Four parallel joists carry the deck under a tool rack that travels with a machine's column, which makes 48 a year. Measured from a joist's front end, it rests on three beams 100 mm wide, centred at 80, 1,320 and 1,610 mm, and on a girder 200 mm wide at 1,845 mm, all level on top; the deck plate lies 120 mm above them and runs on to 3,740 mm without further support. The worst load is a rack post that puts about 7 kN (estimate) on one joist at 3,265 mm, and a tool handler on the same deck has to meet the stored tools, so sag matters as much as strength.

Nearly half of this joist hangs free behind the girder, and that part decides its section. The post stands 3,265 - 1,945 = 1,320 mm behind the girder's rear face, so it bends the joist with 7 kN x 1.32 m = 9.2 kN m.

The deck fixes the height at 120 mm, so stiffness has to come from width and wall. A square hollow section 120 x 120 x 12.5 mm has a section modulus of about 153 cm3, which gives 60 N/mm2. A 60 x 120 x 4 mm section would reach about 230 N/mm2 and sag nearly four times as much.

The joist is S355 hollow section, sawn square to 3,740 mm, welded to beams and girder, and painted with them. It has no holes. All four are cut alike, though not all carry a post, so there is one length to saw and none can be mixed up.

The model, in CadQuery:

```python
"""Magazine joist."""

import cadquery as cq

MAGAZINE_JOIST = (120, 120, 12.5)
MAGAZINE_DECK_Y = (480, 4220)


def box_tube(width, height, wall, length):
    """Rectangular hollow section along z, from z = 0."""
    outside = cq.Workplane("XY").rect(width, height).extrude(length).edges("|Z").fillet(2 * wall)
    inside = (
        cq.Workplane("XY")
        .rect(width - 2 * wall, height - 2 * wall)
        .extrude(length)
        .edges("|Z")
        .fillet(wall)
    )
    return outside.cut(inside)


length = MAGAZINE_DECK_Y[1] - MAGAZINE_DECK_Y[0]

result = box_tube(*MAGAZINE_JOIST, length)
```
